This part links two free hinges at the shoulder of a worn powered arm. It turns on an upright 10 mm pin and carries a level 8 mm pin for the arm's bracket.

Datum: the upright axis, with heights from the floor of a 0.6 mm deep round seat below. A fixed roof lies at 17.7 mm. Two bushes, 12 mm outside with 18 × 1 mm flanges, go in from above and below. The part must lift out of the seat once the pin is drawn.

The level pin lies 23 mm out at height 8.5. The bracket's bush flanges face each other at ±28.1 mm along it. A 4 × 16 mm hardened dowel, 11.1 mm inboard of that pin and 3.0 mm below it, must stand 7.5 mm out of the rear end, held by retaining compound.

Two fixed walls, 8.5 mm off the upright axis, end the swing. Near the axis, 13.2 mm of radius is free. The peak load is 35 N m, arriving as ±540 N upright at 32.6 mm either side. We need 150 a year.

I make it a round hub with a crossbar, milled from both sides in 7075-T6. The hub is 22 mm across, which backs the 18 mm bush flanges and leaves 2.2 mm to the fixed parts round it.

Height is set by lifting out. At 14.8 mm plus two flanges it takes 16.8 of the 17.7 mm, so 0.9 mm is left to clear a 0.6 mm seat.

The bar is 56 mm long, 0.1 mm short of the bracket's bushes at each end. Its back face lies 8.5 mm off the axis and meets the two walls flat. That holds the fillets between hub and bar to 1.2 mm: they end 9.8 mm along that face from its middle, and the walls begin at 10.1 mm. Fillets of 2.1 mm would reach 11.4 mm, so the walls' corners would strike them and end the swing 1.7° early each way. A 2 mm cutter makes the small ones, 7.4 mm deep from each side. Where the bar leaves the hub, 540 N × 22.8 mm on about 680 mm³ gives 18 MPa, so strength is not the issue there. The thin place is beside the dowel, where 1.4 mm of wall remains, and I want the harder alloy for that.

The long bore and the dowel's hole are reamed in a jig. The dowel's hole is 10 mm deep, so a gauge holds the dowel 7.5 mm out while its compound cures. An M3 set screw from below holds the level pin.

The model, in CadQuery:

```python
"""Yoke. The upright axis is z, and z = 0 lies 23.0 mm above the floor of the seat; x points out to the level pin, y to the rear."""

import math
import cadquery as cq

HINGE_X, HINGE_Z = 23, -14.5  # the level pin: its distance from the upright axis, and its z
LEAD_IN = 0.3
STOP_SEAT = 4.03
PIN_D = 10
YOKE_Z, YOKE_HUB, YOKE_BACK, YOKE_OUT, YOKE_HALF, YOKE_EDGE = (-21.9, -7.1), 11, 8.5, 30, 28, 6
HINGE_D = 8
HINGE_STOP_R, HINGE_STOP_AT, HINGE_STOP_SEAT = 11.5, 195, 8.5


def polar(r, angle):
    return r * math.cos(math.radians(angle)), r * math.sin(math.radians(angle))


def reamed(body, plane, at, d, depth=None):
    """A reamed hole, with its lead-in, into the body from a point on the plane."""
    return body.copyWorkplane(plane).pushPoints([at]).cskHole(d, d + 2 * LEAD_IN, 90, depth)


STOP_POINT = polar(HINGE_STOP_R, HINGE_STOP_AT)


def make_yoke():
    height = YOKE_Z[1] - YOKE_Z[0]
    top = cq.Workplane("XY", origin=(0, 0, YOKE_Z[1]))
    bottom = cq.Workplane("YX", origin=(0, 0, YOKE_Z[0]))  # local x is y, local y is x
    rear = cq.Workplane("ZX", origin=(0, YOKE_HALF, 0))  # local x is z, local y is x

    yoke = (
        cq.Workplane("XY")
        .box(YOKE_OUT - YOKE_BACK, 2 * YOKE_HALF, height, centered=False)
        .translate((YOKE_BACK, -YOKE_HALF, YOKE_Z[0]))
        .edges("|Y").edges(">X").fillet(YOKE_EDGE)
    )
    hub = cq.Workplane("XY", origin=(0, 0, YOKE_Z[0])).circle(YOKE_HUB).extrude(height)
    yoke = (
        yoke.union(hub)
        .edges("|Z")
        .filter(lambda e: abs(e.Center().x - YOKE_BACK) < 0.01 and abs(e.Center().y) < YOKE_HUB)
        .fillet(1.2)  # they end short of the walls that stop the swing
    )

    # swivel
    yoke = reamed(yoke, top, (0, 0), PIN_D + 2, height / 2)
    yoke = reamed(yoke, bottom, (0, 0), PIN_D + 2, height / 2)
    # screw; its thread stands at its major diameter
    yoke = yoke.copyWorkplane(bottom).pushPoints([(0, HINGE_X)]).hole(3, HINGE_Z - YOKE_Z[0] - 1)
    # hinge
    yoke = reamed(yoke, rear, (HINGE_Z, HINGE_X), HINGE_D)
    # stop
    return reamed(yoke, rear, (HINGE_Z + STOP_POINT[1], HINGE_X + STOP_POINT[0]), STOP_SEAT, HINGE_STOP_SEAT + 1.5)


result = make_yoke()
```
